A cable chain full of hoses ends at the moving cross tube of a paint lift. This part ties the chain's end bracket to the tube. The datum is the tube's axis, with x forward and z up.

The tube is 50 mm in diameter and must not be drilled here. A clamping cap comes from behind, with two M8 bolts along x at z = 38 and -38. They reach 17 mm past x = 12. The chain's bracket hangs beside the part on two shoulder screws with M6 threads, at x = 59, z = -10 and -50. An earth lug also needs an M6 thread, within reach of the bracket.

Allow 100 N from chain and hoses, reversing direction at each stroke. There is overspray all round. Quantity: 150 a year.

Everything lies in one upright plane, so a single thick plate does the job. I laser-cut it from 15 mm aluminium 6061-T6, then tap and coat it. The threads, the face under the earth lug and the seat on the tube are masked and stay bare, since paint there would cut plate and tube off from earth. The thickness leaves 3.5 mm beside each M8 thread in its edge.

The plate runs from x = 12 to 79 and from z = 50 down to -70. A 25 mm radius cut in its rear edge seats on the tube. That edge stops 12 mm short of the tube's axis, so the cap can draw tight before the two meet. The M8 threads are 20 mm deep.

Three M6 threads stand in line at x = 59: two for the chain at z = -10 and -50, one for the earth lug at z = 30. The chain turns the mount with only 100 N x 59 mm = 6 N m, so friction on the tube can hold it.

The part in build123d (millimetres):

```python
"""Chain mount, drawn flat about the tube's axis: x is forward, y is up (the brief's z), z runs through the thickness."""

from build123d import *

SIDES = (-1, 1)
X = Vector(1, 0, 0)
Z = Vector(0, 0, 1)
PITCH = {3: 0.5, 4: 0.7, 5: 0.8, 6: 1, 8: 1.25, 10: 1.5, 12: 1.75}  # metric coarse
POINT = 0.3  # a drill's point, by its diameter
TUBE_X = 379
TUBE_Z = 675
TUBE_D = 50
BRACKET_H = 100
BRACKET_T = 15
CAP_GAP = 12
CAP_BOLT_Z = 38
CHAIN_END = (438, 560)
CHAIN_PINS = (65, 105)
MOUNT_EARTH = 145


def facing(point, way, x=None):
    """The place at a point whose z points the given way."""
    return Location(Plane(point, x_dir=x, z_dir=way))


def turned(outline):
    """The body of revolution about z with these corners (diameter, z)."""
    with BuildPart() as part:
        with BuildSketch(Plane.XZ):
            with BuildLine():
                Polyline([(d / 2, z) for d, z in outline], close=True)
            make_face()
        revolve(axis=Axis.Z)
    return part.part


def tap_drill(d):
    return round(d - PITCH[d] + 0.01, 1)


def port(d, depth, core, floor):
    """A blind tapped hole down from z = 0, drilled on to the floor."""
    return turned([(0, 0), (d, 0), (d, -depth), (core, -depth), (core, -floor), (0, -floor - POINT * core)])


def tapped(d, depth):
    return port(d, depth, tap_drill(d), depth + 3 * PITCH[d])


def holes(d, points, way, depth=20):
    """Plain holes that reach depth to either side of each point."""
    with BuildPart() as part:
        with Locations([facing(p, way) for p in points]):
            Cylinder(d / 2, 2 * depth)
    return part.part


CUT = Mode.SUBTRACT


def saddle(reach, low=BRACKET_H / 2):
    """A plate that bears on one side of the tube, whose axis is the origin."""
    with BuildSketch() as plate:
        with Locations((CAP_GAP, BRACKET_H / 2)):
            Rectangle(reach - CAP_GAP, BRACKET_H / 2 + low, align=(Align.MIN, Align.MAX))
        Circle(TUBE_D / 2, mode=CUT)
    return plate.sketch


CAP_BOLTS = [(CAP_GAP, s * CAP_BOLT_Z, BRACKET_T / 2) for s in SIDES]

pins = [(CHAIN_END[0] - TUBE_X, CHAIN_END[1] + z - TUBE_Z) for z in CHAIN_PINS]
with BuildPart() as mount:
    extrude(saddle(pins[0][0] + 20, 20 - pins[0][1]), amount=BRACKET_T)
    with Locations([facing(p, -X) for p in CAP_BOLTS]):
        add(tapped(8, 20), mode=CUT)
    add(holes(6, [*pins, (pins[0][0], CHAIN_END[1] + MOUNT_EARTH - TUBE_Z)], Z, BRACKET_T), mode=CUT)  # M6

result = mount.part
```
